In a wall-climbing crawler, an upright plate carries the hinge of the working head. It must stand square at a fixed distance inside the frame's side plate, and this part holds it there.

- The faces of side plate and upright are 26 mm apart, both square to a 20 mm rod, which runs through the upright and ends 0.3 mm short of the side plate.
- Both plates end in round lobes of 19 mm radius about the rod.
- A screw in the rod's end clamps the stack with up to 15 kN.
- The head's side loads try to tip the upright, so it needs a broad footing.
- Salt water and grit. Side plate and rod are stainless steel 304, the upright is anodised 6061.
- Yearly need: 80.

A broad footing, a true length and a skin that stands salt water are what matters here. I turn the spacer from bright 6061 bar, 35 mm across, and part it off at 26 mm. The outside is then the bar's own size and stays 1.5 mm inside the edge of the lobes.

The 20.2 mm bore slides on the rod. Both ends have 0.5 mm chamfers inside and out, which leaves a bearing face from 21.2 to 34 mm, or 555 mm². At 15 kN that is 27 MPa, so the faces don't bed in. A thinner sleeve would carry the clamp load too, but it would give the upright a narrower foot against tipping.

After turning, the spacer is anodised 20 µm thick all over, ends and bore too. Left bare against the stainless side plate and rod, the aluminium would be eaten by salt water at its end face and bore, which would slacken the clamp and seize the spacer on the rod. Half of the film grows outwards, 0.01 mm on each surface, so the bore keeps 0.18 mm of play on the rod. The spacer goes in with sealant on both faces and in the bore, which keeps the water out of the joints. The screw is tightened while the sealant is wet, so that it squeezes out from between the faces and the length stays true.

The model, in CadQuery:

```python
"""Tower spacer, anodised 20 µm thick after turning; it goes in with sealant on both faces and in the bore."""

import cadquery as cq

LEAD = 0.5  # lead-in chamfer
FRAME_X = 134
ROD_HOLE_D = 20.2
SPACER_D = 35
TOWER_X = 102
TOWER_T = 12

bore = ROD_HOLE_D

length = FRAME_X - TOWER_X - TOWER_T / 2
spacer = (
    cq.Workplane("XY")
    .circle(SPACER_D / 2)
    .circle(bore / 2)
    .extrude(length)
    .faces("<Z or >Z")
    .edges()
    .chamfer(LEAD)
)

result = spacer
```
